Welding return current of 500 A leaves a positioner through a copper terminal on its earthed steel side wall. This piece holds the terminal and keeps it off the wall.

Positions are heights from the terminal's middle:

- Copper bar outside, 36 x 170 x 8 mm, upright, with M10 x 25 bolts and 2 mm washers at 0 and ±66 mm.
- The outer two bolts screw into steel inserts, M14 x 1.5 outside and 12 mm long.
- The middle bolt screws into a copper post 20 mm square. The post passes back through the wall and must not turn when its bolts are tightened.
- Wall: 10 mm thick, with a window 32 wide and 120 high, and M6 threads at ±101 mm for M6 x 20 screws with 12 mm washers.
- The base plate begins 125 mm below the middle.
- Live copper must stay clear of the mounting screws.
- Dust and spatter; 40 needed yearly.

Insulation, thread strength and a grip on the post are all wanted from one block. Phenolic laminate offers them and mills cleanly from sheet, with no mould to pay for at 40 a year.

Thickness follows from the outer bolts. Past washer and bar they reach 15 mm into the block, so 20 mm leaves 5 mm between bolt tip and earthed wall. At 40 x 226 mm the block covers the wall's window and stands 2 mm proud of the bar on each long side.

The post sits in a slot 20.4 mm wide, whose flats stop it turning. The slot is 30 mm high because a cutter leaves 4.5 mm corner radii, and these must lie beyond the post's square corners.

The mounting screws sit in 13 mm counterbores, 9 mm deep. Washer and head take 7.6 mm, so they end below the face, and the counterbore's edge is 9.5 mm from the bar's end.

CAD program (build123d, mm):

```python
"""Terminal insulator, laid on its back: y is the height from the terminal's middle, and z = 0 lies on the wall."""

from build123d import *

CLEAR = {4: 4.5, 5: 5.5, 6: 6.6, 8: 9, 10: 11, 12: 13.5, 16: 17.5, 20: 22}
TERMINAL_PITCH = 66
TERMINAL_INSULATOR = (40, 226, 20)
TERMINAL_RADIUS = 6
TERMINAL_BOLTS = [(0, k * TERMINAL_PITCH) for k in (-1, 0, 1)]
INSULATOR_M, INSULATOR_SCREWS, INSULATOR_SINK_D, INSULATOR_SINK = 6, [(0, -101), (0, 101)], 13, 9
INSERT_M = 14
POST_SLOT = (20.4, 30)
POST_SLOT_RADIUS = 4.5


def window(size, radius, at=(0, 0)):
    """A rectangle with round corners."""
    with BuildSketch() as sketch:
        with Locations(at):
            RectangleRounded(*size[:2], radius)
    return sketch.sketch


def bore(d, depth):
    """A plain hole from z = 0 down."""
    return Solid.make_cylinder(d / 2, depth, Plane((0, 0, -depth)))


def holes(tool, points, face):
    """Cuts the tool at each point of a face, which is a plane or the height of a top face."""
    plane = face if isinstance(face, Plane) else Plane.XY.offset(face)
    add([plane * Pos(u, v) * tool for u, v in points], mode=Mode.SUBTRACT)


t = TERMINAL_INSULATOR[2]
with BuildPart() as part:
    extrude(window(TERMINAL_INSULATOR, TERMINAL_RADIUS), t)
    extrude(window(POST_SLOT, POST_SLOT_RADIUS), t, mode=Mode.SUBTRACT)
    holes(bore(INSERT_M, t), TERMINAL_BOLTS[::2], t)
    holes(bore(CLEAR[INSULATOR_M], t).fuse(bore(INSULATOR_SINK_D, INSULATOR_SINK)), INSULATOR_SCREWS, t)

result = part.part
```
